Design the enclosure for a 2:1 toothed-belt reduction at the rear of a gantry rail. It also carries the motor's panel socket. One goes on each of 300 machines a year.

Datum: the drive shaft's axis, at the face of the pulley housing that the case bolts to.

- Housing: M4 threads at ±16 mm across, ±10 mm up. A 26 mm bearing stands 2 mm proud and centres the case.
- Large pulley on the shaft: 41 mm flanges, occupying 5.6 to 32 mm from the face. Its set screw, 28 mm from the face, must be reachable.
- Pinion axis 54.67 mm above, adjustable 2 mm either way. Its bearing block, 57 mm square, bolts to the same side as the housing with M5 screws at ±22 across, ±12 up. Belt pull 170 N.
- GX16 socket, 16.2 mm hole, on that side above the block; M12 × 1.5 cable gland at the rear.
- The bench is 24 mm below the axis, and the rail's end plate 40 mm in front of it. A flat lid closes the outer side.

Two parallel shafts have to keep their distance under 170 N, and the supports of both bolt to the same wall. I mill the case as one open box from 6061 plate, 79.5 by 139.5 by 36 mm, so that wall stays whole and 5 mm thick. The 36 mm depth covers the pulley and leaves 4 mm before the lid.

A 26 mm bore fits over the proud bearing and centres the case on the shaft. Four countersunk M4 screws keep their heads out of the belt's way. For the pinion there is a 27 mm wide slot and four 5.5 mm slots, each with 2 mm of travel either way.

The bearing block reaches 85 mm above the axis at the top of its travel, so the socket sits higher, at 101.5 mm. It has a room of its own, parted from the belt by a 4 mm web, where the panel is thinned to 3 mm. The gland's thread is cut straight into the 7 mm rear wall. A 6 mm hole in that wall lets a key reach the pulley's set screw.

The underside lies 23.5 mm below the axis and the front 39.5 mm before it, 0.5 mm clear of the bench and the end plate. The bearing already places the case, so at the full 24 and 40 mm a tenth too much on either face lifts the rail or keeps the bore off the bearing. The clearance leaves walls of 2 and 6.5 mm. I ask the lid's designer to bring its lower and front edges in by the same 0.5 mm.

CAD program (CadQuery, mm):

```python
"""Reduction case.

The origin lies on the drive shaft's axis, 20 mm inside the pulley housing: the housing's face is at x = -20 and the case's open side at x = -56. y points to the rear and z up.
"""

import cadquery as cq

PITCH = {3: 0.5}
CLEARANCE = {4: 4.5, 5: 5.5}
COUNTERSINK = 2.24  # an ISO 10642 head, in thread diameters
RUN_OUT = 3  # pitches of tap drill under a blind thread
LEAD_IN = 0.5


def pair(half):
    return -half, half


def oblong(x0, x1, y0, y1, radius):
    middle = ((x0 + x1) / 2, (y0 + y1) / 2)
    return cq.Sketch().push([middle]).rect(x1 - x0, y1 - y0).reset().vertices().fillet(radius)


B6000_OUTSIDE = 26
BELT_FACE, BELT_CHEEK = 16.3, 1.2
LARGE_PULLEY_HUB_L = 7.5
SOCKET_HOLE = 16.2  # GX16
GLAND_THREAD = 12

BELT_Z = 24
HOUSING_OUTER = -20
CASE_SCREW_Y, CASE_SCREW_Z = 16, 10
CASE_OUTER, CASE_HALF, CASE_TOP = -56, 40, 116
CASE_WALL, CASE_PANEL, CASE_ROOM = 5, 3, 33
CASE_SLIDE = 2
CASE_SOCKET_Y, CASE_SOCKET_Z = 8, 101.5
CASE_GLAND_X = -37.5
CASE_GAP = 0.5
MOTOR_RISE = 54.67
REDUCER_X = HOUSING_OUTER - 15  # the belt's middle
LARGE_PULLEY_X = REDUCER_X - (LARGE_PULLEY_HUB_L + BELT_CHEEK + BELT_FACE / 2)
CASE_OUTLINE = oblong(CASE_GAP - CASE_HALF, CASE_HALF, CASE_GAP - BELT_Z, CASE_TOP, 3)  # clear of the end plate and the bench, as the bearing places the case
BELT_ROOM = oblong(*pair(CASE_ROOM), 2.5 - BELT_Z, 86, 8.5)
SOCKET_ROOM = oblong(*pair(CASE_ROOM), 90, CASE_TOP - 3, 8.5)
PINION_SCREW_Y, PINION_SCREW_Z = 22, 12
PINION_SLOT = 27

depth = HOUSING_OUTER - CASE_OUTER
mouth = cq.Workplane("YZ", origin=(CASE_OUTER, 0, 0))
housing_face = cq.Workplane("YZ", origin=(HOUSING_OUTER, 0, 0))

case = mouth.placeSketch(CASE_OUTLINE).extrude(depth)
case = case.copyWorkplane(mouth).placeSketch(BELT_ROOM).cutBlind(depth - CASE_WALL)
case = case.copyWorkplane(mouth).placeSketch(SOCKET_ROOM).cutBlind(depth - CASE_PANEL)

# the pinion's block slides in them to tighten the belt
case = (
    case.copyWorkplane(housing_face)
    .pushPoints([(0, MOTOR_RISE)])
    .slot2D(2 * CASE_SLIDE + PINION_SLOT, PINION_SLOT, 90)
    .pushPoints([(y, MOTOR_RISE + z) for y in pair(PINION_SCREW_Y) for z in pair(PINION_SCREW_Z)])
    .slot2D(2 * CASE_SLIDE + CLEARANCE[5], CLEARANCE[5], 90)
    .cutBlind(-CASE_WALL)
)

# screws, countersunk from inside the case
case = (
    case.copyWorkplane(cq.Workplane("ZY", origin=(HOUSING_OUTER - CASE_WALL, 0, 0)))
    .rarray(2 * CASE_SCREW_Z, 2 * CASE_SCREW_Y, 2, 2)
    .cskHole(CLEARANCE[4], COUNTERSINK * 4, 90, depth=CASE_WALL)
)

# pilot
case = (
    case.copyWorkplane(housing_face)
    .pushPoints([(0, 0)])
    .cskHole(B6000_OUTSIDE, B6000_OUTSIDE + 2 * LEAD_IN, 90, depth=CASE_WALL)
)

# socket
case = (
    case.copyWorkplane(housing_face)
    .pushPoints([(CASE_SOCKET_Y, CASE_SOCKET_Z)])
    .hole(SOCKET_HOLE, CASE_PANEL)
)

# gland
case = (
    case.copyWorkplane(cq.Workplane("ZX", origin=(0, CASE_HALF, 0)))
    .pushPoints([(CASE_SOCKET_Z, CASE_GLAND_X)])
    .hole(GLAND_THREAD, CASE_HALF - CASE_ROOM + 1)
)

# lid: blind threads with the tap drill's run-out
case = (
    case.copyWorkplane(cq.Workplane("ZY", origin=(CASE_OUTER, 0, (CASE_TOP - BELT_Z) / 2)))
    .rarray(62, CASE_HALF + CASE_ROOM, 3, 2)
    .cboreHole(3 - PITCH[3], 3, 7, depth=7 + RUN_OUT * PITCH[3])
)

# key
case = (
    case.copyWorkplane(cq.Workplane("ZX", origin=(0, CASE_HALF, 0)))
    .pushPoints([(0, LARGE_PULLEY_X + LARGE_PULLEY_HUB_L / 2)])
    .hole(6, CASE_HALF - CASE_ROOM)
)

result = case
```
